Design the right rowing blade of a swimming robot; two a year.

Datum: the drive collar's face, 32 mm across and 52 mm outboard of the flap axis. With the blade level, x is forward and y up. From the collar stand a spigot of 11.98 mm, 13 mm long, and a 4 mm dowel, 6 mm long, on a 10.5 mm radius, 67° up from forward. The spigot has an M3 cross thread 6 mm out, entered from below, 22° forward of straight down.

The robot swims at 0.22 m/s. The blade flaps through 85° in 1.1 s each way, and the drive pitches it 15° nose-down on the downstroke and 55° nose-up on the upstroke.

It must stand 12 N square to the blade 236 mm out, 8 N on the edge near the tip, and 3.4 N m of pitch torque. The tip may reach 430 mm. It should weigh next to nothing in fresh water.

Solid PA12 is close to water in density, and a twisted blade costs no more to sinter than a flat one. Paint seals the surface.

The blade is 346 mm long, up to 98 mm wide and 12.5 mm thick there. On the downstroke the tip moves at about 0.54 m/s against 0.22 m/s forward, so the water meets it at 68°. The twist therefore runs from 25° nose-up at the root to 58° nose-down at the tip, which with the drive's 15° makes 73° at the tip and nearly follows the water there. Further in it doesn't: 153 mm out the blade is 24° nose-down and the water comes at 51°, so it meets the water at about 27°. That part, not the tip, does the pushing. On the upstroke the tip stays almost level, which wastes some effort.

The root is a round stub of 31 mm. Its 12 mm socket is reamed for a push fit. The 12 N load presses there with about 6 x 2,750 / (12 x 13²) = 8 MPa. The dowel takes the torque: 3,400 / 10.5 = 324 N on 4 x 6 mm, or 13.5 MPa. One recessed cross screw only keeps the blade on.

The model, in CadQuery:

```python
"""Right flipper. z runs outboard from the level of the flap axis, so the collar's face, the brief's datum, lies at z = 52."""

import math
import cadquery as cq

CLEAR = {2: 2.4, 2.5: 2.9, 3: 3.4, 4: 4.5}
LEAD_IN = 0.3
HUB_D = 32
ROOT_Z = 48
COLLAR_L, BLADE_NOSE = 4, 0.5
BLADE_Z = ROOT_Z + COLLAR_L
SPIGOT_D = 12
SPIGOT_L = 13
DOWEL_D, DOWEL_L, DOWEL_R, DOWEL_ANGLE = 4, 10, 10.5, 45             # drives the pitch; its angle counts from CROSS_ANGLE, so it stands 67 degrees up from forward. The left blade's is mirrored, so neither fits the other's drive
CROSS_Z, CROSS_ANGLE, CROSS_SEAT, CROSS_BORE = 58, 22, 10, 6         # the screw keeps the blade on its spigot
BLADE = [(BLADE_Z, 0, 0, HUB_D - 1, HUB_D - 1, 25), (71, -1, 4, 52, 23, 19), (96, -3, 8, 73, 15, 12), (127, -5, 10, 89, 13, 6),
         (164, -5, 9, 98, 12, -1), (205, -2, 3, 97, 11, -9), (246, 0, -7, 90, 10, -17), (288, -2, -20, 81, 10, -28),
         (329, -7, -37, 68, 8, -38), (360, -13, -51, 51, 6, -45), (383, -19, -62, 33, 5, -52), (393, -22, -66, 20, 4, -56), (398, -23, -68, 5, 2, -58)]


def rod(d, start, way, length):
    """A cylinder from a point along a direction."""
    return cq.Workplane(obj=cq.Solid.makeCylinder(d / 2, length, cq.Vector(start), cq.Vector(way)))


def socket(d, start, depth):
    """The tool for a hole up along Z with a lead-in at its mouth."""
    lead_in = cq.Solid.makeCone(d / 2 + LEAD_IN, d / 2, LEAD_IN, cq.Vector(start), cq.Vector(0, 0, 1))
    return rod(d, start, (0, 0, 1), depth).union(cq.Workplane(obj=lead_in))


def faired(rows, count):
    """Rows at even steps along the outline, on smooth curves through the given ones."""
    gaps = [math.hypot(b[0] - a[0], max(abs(v - u) for u, v in zip(a[1:4], b[1:4])) / 2) for a, b in zip(rows, rows[1:])]
    rates = [[(v - u) / h for u, v in zip(a, b)] for a, b, h in zip(rows, rows[1:], gaps)]
    slopes = [rates[0], *([(p * h + q * g) / (g + h) for p, q in zip(a, b)] for a, b, g, h in zip(rates, rates[1:], gaps, gaps[1:])), rates[-1]]
    out = []
    for i in range(count):
        run, k = i * sum(gaps) / (count - 1), 0
        while k < len(gaps) - 1 and run > gaps[k]:
            run, k = run - gaps[k], k + 1
        t, h = run / gaps[k], gaps[k]
        out.append([(1 + 2 * t) * (1 - t) ** 2 * a + t * (1 - t) ** 2 * h * p + t * t * (3 - 2 * t) * b + t * t * (t - 1) * h * q
                    for a, b, p, q in zip(rows[k], rows[k + 1], slopes[k], slopes[k + 1])])
    return out


def foil(chord, thick, nose, count=10):
    """A blade's section, its chord along X; nose makes it fuller in front and finer behind."""
    step, sides = math.pi / count, []
    for start in (0, math.pi):
        turns = [start + k * step for k in range(count + 1)]
        points = [cq.Vector(chord / 2 * math.cos(t), thick / 2 * math.sin(t) * (1 + nose * math.cos(t)), 0) for t in turns]
        ways = [cq.Vector(lean, 1, 0) * (step * thick / 2 * (math.cos(t) + nose))
                for t, lean in zip((turns[0], turns[-1]), (0, 0.03) if start == 0 else (-0.03, 0))]
        sides.append(cq.Edge.makeSpline(points, tangents=ways, parameters=list(range(count + 1)), scale=False))
    return cq.Wire.assembleEdges(sides)


def blade_sockets():
    """Diameter, mouth and depth of the right blade's two reamed holes."""
    turn = math.radians(CROSS_ANGLE + DOWEL_ANGLE)
    return [(SPIGOT_D, (0, 0, BLADE_Z), SPIGOT_L + 1),
            (DOWEL_D, (DOWEL_R * math.cos(turn), DOWEL_R * math.sin(turn), BLADE_Z), DOWEL_L - COLLAR_L + 1)]


def make_right_flipper():
    across = cq.Vector(-math.sin(math.radians(CROSS_ANGLE)), math.cos(math.radians(CROSS_ANGLE)), 0)
    sections = [foil(chord, thick, BLADE_NOSE * (1 - thick / HUB_D)).moved(cq.Location(cq.Vector(x, y, z), cq.Vector(0, 0, 1), twist))
                for z, x, y, chord, thick, twist in faired(BLADE, 40)]
    blade = cq.Workplane(obj=cq.Solid.makeLoft(sections))
    for d, mouth, depth in blade_sockets():
        blade = blade.cut(socket(d, mouth, depth))
    blade = blade.cut(rod(CLEAR[3], (0, 0, CROSS_Z), across * -1, HUB_D))
    return blade.cut(rod(CROSS_BORE, cq.Vector(0, 0, CROSS_Z) - across * CROSS_SEAT, across * -1, HUB_D))


result = make_right_flipper()
```
